Waste from an alkaline cleaner tank, at up to 50 °C, leaves the bench through a level line to the left. Design its last run. Distances are from the tank's centreline. An elbow's socket floor is at 27 mm, and the stop in the outlet coupling is at 436 mm. Both are PVC solvent-cement sockets for 42.2 mm pipe, 32 mm deep. A fixed support with a 43.4 mm hole holds the run from 130 to 143 mm. The coupling's open mouth is at 472 mm, where the plant's fitters may lean on it with 100 N. The tank empties by gravity alone, so keep the bore at 30 mm or more. Twenty a year.

Gravity flow puts next to no pressure on the wall, so the fitters' 100 N sizes it. From the support's outer face to the coupling's mouth the lever is 472 − 143 = 329 mm, or 32.9 N·m.

PVC suits both the cleaner and the cemented sockets. In 1-1/4 in schedule 80, with a 4.85 mm wall, the section modulus is about 4,780 mm³ and the stress 6.9 MPa, modest even for warm PVC under a brief push. The bore is 32.5 mm, above the 30 asked.

The run is a single piece, 436 − 27 = 409 mm long, sawn square and deburred so that it seats at the floor of each socket. I leave it plain from end to end, because it has to slide through the support before it is cemented. Lying level, it keeps a film of waste after draining.

The part in OpenSCAD (millimetres):

```openscad
// Waste pipe, along z from its end in the elbow, which lies 27 mm from the tank's centreline.
// TANK_Y (the tank's centreline) and OUTLET_Y (the outlet coupling's middle) are measured from the bench's middle.

$fn = 96;

TANK_Y = 457;

// Drain, 1-1/4 in
DRAIN_OD = 42.2;
DRAIN_WALL = 4.85;
DRAIN_LAY = 27;  // a fitting's middle to its socket's floor

STOP = 4;
OUTLET_Y = 895;
eps = 0.01;

module stock(d, length, wall = 0) {
    difference() {
        cylinder(d = d, h = length);
        if (wall > 0)
            translate([0, 0, -eps])
                cylinder(r = d / 2 - wall, h = length + 2 * eps);
    }
}

length = OUTLET_Y - STOP / 2 - TANK_Y - DRAIN_LAY;

stock(DRAIN_OD, length, DRAIN_WALL);
```
